Two rotary controls on the front of a waffle machine, a thermostat for 50 to 300 °C and a 5-minute timer, are set with floury fingers, and one design has to serve both, which makes 6,000 a year. Each has a 6 mm spindle with a flat (4.6 mm across), ending 23.5 mm in front of the panel, and turns clockwise through 270°, from a start at which the flat faces away from the panel's index mark. Two screw heads, 8 mm wide and 3.1 mm high, sit 14 mm either side of the spindle; the panel's index mark begins 31.5 mm from its axis, and the controls are 80 mm apart.

Six marks at 54° suit both scales: 50 °C a step on one dial and a minute a step on the other. One injection mould can therefore make all 6,000, in ABS, as the front panel stays cool enough for it.

A 54 mm skirt carries the marks as cut notches and ends 4.5 mm short of the index. The raised grip is about 30 mm across, with eight flutes for floury fingers, and brings the knob to 24 mm high.

The knob is hollow, with walls of about 2 mm, so that it cools with little sinking. Only behind the flat is the hub about 3 mm thick, which may leave a faint sink mark in the top. The hollow under the skirt also clears the two screw heads.

A 10 mm hub in the middle has a D-shaped hole 0.4 mm larger all round than the spindle. The space takes a split spring clip, which grips the flat better than bare plastic would after many removals. Hub and hole have about half a degree of draft.

CAD program (FreeCAD, mm):

```python
"""Knob. Skirt with ticks, fluted grip, and a hub for the clip of a 6 mm spindle with a 4.6 flat.

z = 0 is the skirt's edge, 1.5 mm in front of the panel; z points away from the panel.
"""

import math

import FreeCAD as App
import Part
from FreeCAD import Vector

DIAL_SWEEP = 270
KNOB_CLIP_T = 0.3
KNOB_CLIP_Z = 12
KNOB_CLIP_L = 10

ORIGIN = Vector(0, 0, 0)
Z_AXIS = Vector(0, 0, 1)


def profile(points):
    """A face in the XZ plane, from its (x, z) outline."""
    corners = [Vector(x, 0, z) for x, z in points]
    return Part.Face(Part.makePolygon(corners + corners[:1]))


def turned(points):
    """A body of revolution about z, from its (r, z) outline."""
    return profile(points).revolve(ORIGIN, Z_AXIS, 360)


def rims(shape, z):
    """The circular edges centred at height z."""
    return [e for e in shape.Edges if isinstance(e.Curve, Part.Circle) and abs(e.Curve.Center.z - z) < 0.1]


def spindle_body(z, length, more, taper):
    """A flatted spindle, larger by more all round at z and narrowing upwards by taper degrees."""
    r, flat = 3 + more, 1.6 + more
    narrowing = length * math.tan(math.radians(taper))
    cone = Part.makeCone(r, r - narrowing, length, Vector(0, 0, z))
    side = Part.makePolygon([
        Vector(-5, -5, z),
        Vector(-5, flat, z),
        Vector(-5, flat - narrowing, z + length),
        Vector(-5, -5, z + length),
        Vector(-5, -5, z),
    ])
    return cone.common(Part.Face(side).extrude(Vector(10, 0, 0)))


p = turned([(25, 0), (27, 0), (26.95, 2.5), (16, 8), (15, 24), (0, 24), (0, 22), (12.6, 22), (13.6, 7), (24.9, 1.3)])
p = p.makeFillet(1.5, rims(p, 24))

hub_end_r = 5 - 16 * math.tan(math.radians(0.6))
p = p.fuse(Part.makeCone(hub_end_r, 5, 16, Vector(0, 0, 6))).removeSplitter()
p = p.makeFillet(0.6, rims(p, 22))

p = p.cut(Part.makeCone(3.6, 3.45, KNOB_CLIP_Z - 6, Vector(0, 0, 6)))
clip = spindle_body(KNOB_CLIP_Z, KNOB_CLIP_L, KNOB_CLIP_T + 0.1, 0.55)     # the split clip follows the draft
p = p.cut(clip)

flute = Part.makeCone(3.7, 5.2, 16, Vector(19.3, 0, 9))
p = p.cut([flute.rotated(ORIGIN, Z_AXIS, i * 360 / 8) for i in range(8)])

tick = profile([(21, 5.1), (26, 2.6), (26, 7), (21, 7)])
tick = tick.translated(Vector(0, -0.5, 0)).extrude(Vector(0, 1, 0))
p = p.cut([tick.rotated(ORIGIN, Z_AXIS, -90 + i * DIAL_SWEEP / 5) for i in range(6)])

result = p.removeSplitter()
Part.show(result)
```
